- Upright wall of a washable mop that wraps the lower rim of a cleaning robot. It carries the pile that wipes along skirting boards.
- Heights in mm from the floor.
- Robot's rim: rounded square, 212.8 across, corners R67.4, top edge at 26. Above it the housing steps in by 1.4.
- Mop's sole: 2 thick, sewn to the band's lower edge.
- Elastic, 7 wide: sewn inside the band, directly above the rim, to draw it into that step.
- Pile trim, 32 wide: sewn on outside, from the floor up.
- A soft binding closes the upper edge.
- The mop is pulled off over the rim by hand, and machine washed often.
- 50,000 a year with the robots; spare mops come on top.

The band has to stretch over the rim and still carry the pile's seams, so it is a 2 mm knit, cut as a straight strip. A strip nests on the cloth with little waste, whereas a shaped ring would not.

It starts on the sole at 2 mm and ends at 33 mm, so it is 31 mm wide. The upper 7 mm stand above the robot's rim and take the elastic; a lower band would have nothing to pull into the step. The same height backs almost the whole width of the pile trim.

The inside follows the rim exactly: 8 x 39 + 2π x 67.4 = 735 mm round. It lies close without being stretched, and only the elastic draws it in above the rim. The ends meet in one seam in the middle of the back, on a straight side, where it lies flatter than in a corner.

The part in FreeCAD (millimetres):

```python
"""Mop band. Its lower edge is at z = 0, which lies on the sole, 2 above the floor."""

import FreeCAD as App
import Part
from FreeCAD import Vector

CORE = 39
SOLE_T = 2
RIM_R = 67.4
BAND_R = RIM_R
BAND_T = 2
BAND_TOP = 33
SEAM = 0.4


def square(half, corner, height):
    box = Part.makeBox(2 * half, 2 * half, height, Vector(-half, -half, 0))
    uprights = [e for e in box.Edges if abs(e.CenterOfMass.z - height / 2) < 1e-6]
    return box.makeFillet(corner, uprights)


def rim(r, height):
    """The block whose outline runs round the corners' centres at radius r."""
    return square(CORE + r, r, height)


r = BAND_R
thickness = BAND_T
height = BAND_TOP - SOLE_T
seam = SEAM

strip = rim(r + thickness, height).cut(rim(r, height))
if seam:
    strip = strip.cut(
        Part.makeBox(seam, 4 * thickness, height, Vector(-seam / 2, CORE + r - 2 * thickness, 0))
    )

result = strip
Part.show(result)
```
